Behind the motors of a small rover, one part must hold the battery and support the rear of the top plate. Heights are from its seat, y runs rearward from the drive axis, x from the centre line, in mm.

- Seat: a flat plate that ends at y = 19, with M3 screws from below at x = ±18.5 and ±47, y = 13.5.
- Motors: 25 in diameter, lying along the drive axis, which is 13 up. They hang to 0.5 above the seat, so the part must end behind them there.
- Battery: 76 wide, 34 long, 27 high, 165 g, held by two straps 12 wide. It must lift straight out once the top plate is off.
- Top plate: its underside is 52 up, with M3 screws from above at (±55, 48), undone at every battery change. It ends at y = 60 and may be pushed down there with 100 N.
- A charging socket with an 8 mm thread and an aerial socket with a 1/4-36 thread must be reached from the rear.
- The tracks' inner sides stand at x = ±71.5.

2,000 are needed a year.

The floor has to overhang its seat by 41 mm to get behind the battery, so I check that first. With 100 N at the rear edge, 4,100 N mm on a floor 96 mm wide and 2 mm thick gives 64 MPa. 5052-H32 yields at about 190 and bends well.

The same sheet turns up into a rear wall, and the wall's top turns forward into two lips that carry the top plate. The lips are 22 mm wide and stand 88 mm apart, so the 76 mm battery lifts out between them.

Slots of 3 x 14 mm in wall and floor let one strap hold the battery against the wall and the other run over it. The two sockets sit in the wall at x = ±54, outside the battery's ends. Threads cut in 2 mm sheet would wear out with repeated battery changes, so the screw positions get 4.2 mm holes for steel clinch nuts.

The part in build123d (millimetres):

```python
"""Battery tray. z = 0 is its seat; the constants that end in _Z are heights above the ground, where the seat is at DECK_Z."""

import math
from build123d import *

SIDES = (-1, 1)  # left, right
SHEET = 2
BEND_R = 2
CLINCH_HOLE = 4.2
WINDOW_R = 2
BELLY_Z = 94
CORNER_R = 4
DECK_Z = BELLY_Z + SHEET
FLOOR_Z = DECK_Z + SHEET
ROW_X = (-47, -18.5, 18.5, 47)
REAR_ROW_Y = 13.5
REAR_ROW = [(x, REAR_ROW_Y) for x in ROW_X]
BAY_H = 50
TOP_Z = FLOOR_Z + BAY_H
TRAY_W, TRAY_FRONT, TRAY_REAR, EAR_W = 96, 8, 60, 106
WALL_W, WALL_STEP, LIP_W, LIP_L, LIP_Y = 132, 9, 22, 18, 48  # the battery lifts out between the two lips
LIP_NUTS = [(side * (WALL_W - LIP_W) / 2, LIP_Y) for side in SIDES]
BATTERY_W, BATTERY_L, BATTERY_H = 76, 34, 27
BATTERY_Y = TRAY_REAR - SHEET - BATTERY_L / 2
STRAP_SLOT = (3, 14)
STRAP_Z = FLOOR_Z + BATTERY_H / 2
FLOOR_SLOTS = [(side * (BATTERY_W + STRAP_SLOT[0]) / 2, BATTERY_Y) for side in SIDES]  # for the strap that runs over the battery
JACK_X = -54
JACK_Z = 133
JACK_HOLE = 8.3
SMA_X = 54
SMA_HOLE = 6.6


def mirrored(points):
    return [(-x, y) for x, y in points[::-1]]


def drill(places, d):
    """Holes along z through the piece that is being built."""
    with Locations(*places):
        Hole(d / 2)


def bent_section(plane, outside, inside, radius):
    """The section of a bent plate, from the corners of its two faces."""
    with BuildSketch(plane) as section:
        Polygon(*outside, *inside[::-1], align=None)
        for corners, r in ((inside, radius), (outside, radius + SHEET)):
            fillet([v for v in section.vertices() if any(math.dist((v.X, v.Y), c) < 0.01 for c in corners[1:-1])], r)
    return section.sketch


TRAY_H = TOP_Z - DECK_Z
STRAP_SLOTS = [(side * (BATTERY_W + STRAP_SLOT[0]) / 2, STRAP_Z - DECK_Z) for side in SIDES]
WALL_EDGE = [(TRAY_W / 2, WALL_STEP), (WALL_W / 2, WALL_STEP), (WALL_W / 2, TRAY_H), (WALL_W / 2 - LIP_W, TRAY_H), (WALL_W / 2 - LIP_W, TRAY_H - WALL_STEP)]  # (x, height)

wall, lip = TRAY_REAR - SHEET, TRAY_REAR - LIP_L
outside = [(REAR_ROW_Y, 0), (TRAY_REAR, 0), (TRAY_REAR, TRAY_H), (lip, TRAY_H)]
inside = [(REAR_ROW_Y, SHEET), (wall, SHEET), (wall, TRAY_H - SHEET), (lip, TRAY_H - SHEET)]
with BuildPart() as tray:
    extrude(bent_section(Plane.YZ, outside, inside, BEND_R), amount=WALL_W / 2, both=True)
    with BuildSketch(Plane.XZ) as rear:
        Polygon((TRAY_W / 2, 0), *WALL_EDGE, *mirrored(WALL_EDGE), (-TRAY_W / 2, 0), align=None)
        fillet(rear.vertices().filter_by_position(Axis.Y, SHEET, TRAY_H - SHEET), WINDOW_R)
    extrude(amount=-TRAY_REAR, mode=Mode.INTERSECT)
    fillet(tray.edges().filter_by(Axis.Z).filter_by_position(Axis.Y, lip, lip), CORNER_R)
    with BuildSketch():
        with Locations((0, REAR_ROW_Y)):
            RectangleRounded(EAR_W, 2 * (REAR_ROW_Y - TRAY_FRONT), CORNER_R)
    extrude(amount=SHEET)
    drill(REAR_ROW, CLINCH_HOLE)
    with BuildSketch():
        with Locations(*FLOOR_SLOTS):
            RectangleRounded(*STRAP_SLOT, SHEET / 4)
    extrude(amount=SHEET, mode=Mode.SUBTRACT)
    with Locations(*[(*at, TRAY_H) for at in LIP_NUTS]):
        Hole(CLINCH_HOLE / 2, SHEET)
    with BuildSketch(Plane.XZ):
        with Locations(*STRAP_SLOTS):
            RectangleRounded(*STRAP_SLOT, SHEET / 4)
        with Locations((JACK_X, JACK_Z - DECK_Z)):
            Circle(JACK_HOLE / 2)
        with Locations((SMA_X, JACK_Z - DECK_Z)):
            Circle(SMA_HOLE / 2)
    extrude(amount=-TRAY_REAR, mode=Mode.SUBTRACT)

result = tray.part
```
